This is the rotating output of a robot joint: it joins the reducer to the neighbouring link. Joint axis is z, the link lies toward -z.

Link side: the link ends in a face at z = -4.5, outside Ø97, with a 15° cone behind it down to a Ø92 neck, and a Ø85.9 pilot that rises 2 mm past the face. A clamp ring grips a matching cone on your side with 28 kN. The clamp and its Ø116 cover ring take up z = -9 to 0, and the joint's housing starts at z = 2.5. The link has a 3.1 mm slot at 15°, radius 40.8, for a 3 mm dowel.

Reducer side: face at z = 7, Ø85 rim to centre, twelve M4 on Ø77, screwed from the link side. A 37 × 7 ball bearing sits at z = 0 to 7; its outer ring must slide, with 1.4 mm ahead for a preload washer and no grease getting past. A Ø19 cable tube is pressed in. A lip seal runs on Ø100 at z = 2.5 to 6.5.

Peak torque 150 N m. We need 300 a year.

All the interfaces are round and share one axis, so the flange is turned, then drilled. The clamp's 28 kN gives about 20 MPa on the mating face on average, and more beside the clamp's screws, which 6061-T6 would bear too. But the lip hangs on a neck only 3 mm thick. When a tilting load is about to open the joint, the clamp pulls on the lip with 95 N per mm of rim, 3 mm outside the neck's middle. Bending and pull then make about 220 MPa, against a yield of 275 in 6061-T6 and about 500 in 7075-T6, so it is 7075-T6.

An Ø86 dish receives the link's pilot and the twelve M4 heads. The web under the heads is 5 mm thick, from z = 2 to 7. The heads end at z = -2, half a millimetre short of the pilot. The dowel hole goes through the same web, midway between two screws.

The bearing seat is Ø37.02, so the ring slides under the washer. An O-ring groove, 2 mm wide and Ø39.5, stops grease there and keeps the ring from creeping. A central hub reaches down to z = -7.5 and gives the cable tube about 5 mm of press seat, with a small shoulder at its end. A Ø116 collar, 2 mm thick, separates the clamp from the seal's disc.

The model, in FreeCAD:

```python
"""Large output flange."""

import math
import FreeCAD as App
import Part
from FreeCAD import Vector

CLEARANCE = {3: 3.4, 4: 4.5, 5: 5.5, 6: 6.6, 8: 9}
LEAD_IN = 0.5
BEARING_SLIDE = 0.02  # play of the ball bearing's outer ring
COLLAR = 2  # bright edge of the output flange
RING_W = 9  # cover ring over a clamp, or over a wrist's coupling screws
COUPLING_Z = -RING_W / 2  # where a clamp's two lips meet, or radial screws and clocking pin lie
CLOCK_PIN = 3
LIP_D = 97
LIP_NECK_D = 92
LIP_T = 2
LIP_ANGLE = 15
LIP_PIN_L = 12
LIP_PIN_R = 40.8
LIP_PIN_ANGLE = 15
LIP_PIN_IN = 1
GEAR_Z = 7  # face of the flange that the circular spline is bolted to
DISC_END = 8.5
WAVE_ROOM = 1.4
O_GROOVE_DEPTH = 1.25
O_GROOVE_Z = (3.5, 5.5)

neck_d = 116
dish_d, web_z, hub_d, hub_z = 86, 2, 44, -7.5
spline_d = 85
gear_screws, gear_m, output_pcd = 12, 4, 77
bearing_d, bearing_w = 37, 7
disc_d = 100
tube_d, tube_bore = 19, 16
bearing_z = GEAR_Z - bearing_w


def broken(corners):
    """An outline's points; a corner (r, z, c) is chamfered by c."""
    points = []
    for before, (r, z, *c), after in zip([corners[-1], *corners], corners, [*corners[1:], corners[0]]):
        if not c:
            points.append((r, z))
            continue
        for other in (before, after):
            share = c[0] / math.dist((r, z), other[:2])
            points.append((r + share * (other[0] - r), z + share * (other[1] - z)))
    return points


def half_section(corners):
    """The face of a turned piece, as radius and height."""
    points = [Vector(r, 0, z) for r, z in broken(corners)]
    return Part.Face(Part.makePolygon([*points, points[0]]))


def polar(radius, angle):
    return radius * math.cos(math.radians(angle)), radius * math.sin(math.radians(angle))


def lip_flank(diameter):
    """A point of the flange's cone."""
    return diameter / 2, COUPLING_Z + LIP_T + (LIP_D - diameter) / 2 * math.tan(math.radians(LIP_ANGLE))


def flange_outline():
    """Lip, collar and the disc that the seal runs on outside; tube seat, bearing seat with its O-ring's groove and the spline's pilot inside."""
    disc, floor, (low, high) = disc_d / 2, bearing_z - WAVE_ROOM, O_GROOVE_Z
    seat = (bearing_d + BEARING_SLIDE) / 2  # a G6 seat, in which the outer ring slides
    groove = bearing_d / 2 + O_GROOVE_DEPTH
    return [
        (hub_d / 2, hub_z), (hub_d / 2, web_z), (dish_d / 2, web_z), (dish_d / 2, COUPLING_Z, LEAD_IN),
        (LIP_D / 2, COUPLING_Z), lip_flank(LIP_D), lip_flank(LIP_NECK_D), (LIP_NECK_D / 2, 0),
        (neck_d / 2, 0, 0.3), (neck_d / 2, COLLAR, 0.3), (disc, COLLAR), (disc, DISC_END, 1),
        (spline_d / 2, DISC_END, 0.3), (spline_d / 2, GEAR_Z),
        (seat, GEAR_Z, LEAD_IN), (seat, high), (groove, high), (groove, low), (seat, low), (seat, floor),
        (tube_d / 2, floor, 0.3), (tube_d / 2, hub_z + 1), (tube_bore / 2, hub_z + 1), (tube_bore / 2, hub_z, LEAD_IN),
    ]


part = half_section(flange_outline()).revolve(Vector(0, 0, 0), Vector(0, 0, 1), 360)

holes = [
    Part.makeCylinder(CLEARANCE[gear_m] / 2, GEAR_Z - web_z, Vector(*polar(output_pcd / 2, k * 360 / gear_screws), web_z))
    for k in range(gear_screws)
]
holes.append(Part.makeCylinder(CLOCK_PIN / 2, LIP_PIN_L + 1, Vector(*polar(LIP_PIN_R, LIP_PIN_ANGLE), COUPLING_Z - LIP_PIN_IN)))

result = part.cut(holes)
Part.show(result)
```
